A battery drawer hangs far out of its vehicle when open, and two rollers at its tail hold it down. Their brackets are screwed up against a thin tray floor, which can't take the pull alone.

Datum: the middle of the line through the rollers, on the floor's upper face.
- Floor 2 thick; the tray's sides stand 342 apart inside.
- Each bracket has two M6 × 40 screws from below, at x = ±114, y = ±10. They pass 30 of bracket and the floor.
- Pull: 1.3 kN down at each roller, x = ±134, when someone leans on the open drawer.
- Free space: from y = −20 to +25, and 16 above the floor, where a battery plug begins.
- Stays in the steel tray for good and is painted with it.
- 150 a year.

The pull has to reach the tray's sides, where the sheet is stiff. So I lay a bar right across the floor, 330 mm long, with its ends 6 mm from the sides. It is S235, which welds to the tray.

Each end of the bar bears 1.3 kN, and the pull enters at the bracket's screws, 51 mm inside the end. There it bends the bar most, with 1.3 kN × 51 mm = 66 N m. The section is 36 × 10 mm. Across a pair of screw holes 24 mm of the width is left, or 400 mm³, so the stress is about 166 MPa against a yield of 235. The floor's help is not counted.

The 10 mm thickness also gives the screws their thread: 40 mm less bracket and floor leaves 8 mm in the bar, more than the screw's diameter, and nothing pokes out toward the plug. There stay 6 mm of air below it.

The bar is laser cut from plate with 3 mm corners, then drilled and tapped in four places.

The part in FreeCAD (millimetres):

```python
"""Tail bar."""

import FreeCAD as App
import Part
from FreeCAD import Vector

RAIL_X = 153
RAIL_W = 25
TAIL_HALF = 165
TAIL_W = 36
TAIL_T = 10
TAIL_Y = 240
TAIL_X = RAIL_X - RAIL_W - 4
TAIL_SCREW_X = TAIL_X - 10
TAIL_SCREW_YS = (-10, 10)
TAIL_SCREWS = [(s * TAIL_SCREW_X, TAIL_Y + y) for s in (-1, 1) for y in TAIL_SCREW_YS]


def make_tail_bar():
    """Plug welded on the tray's floor, under the plug; it takes the screws of the tail brackets, and their pull to the tray's sides."""
    bar = Part.makeBox(2 * TAIL_HALF, TAIL_W, TAIL_T, Vector(-TAIL_HALF, -TAIL_W / 2, 0))
    corners = [e for e in bar.Edges if e.BoundBox.ZLength > TAIL_T / 2]
    bar = bar.makeFillet(3, corners)
    holes = [Part.makeCylinder(6 / 2, TAIL_T, Vector(x, y - TAIL_Y, 0)) for x, y in TAIL_SCREWS]
    return bar.cut(holes)


result = make_tail_bar()
Part.show(result)
```
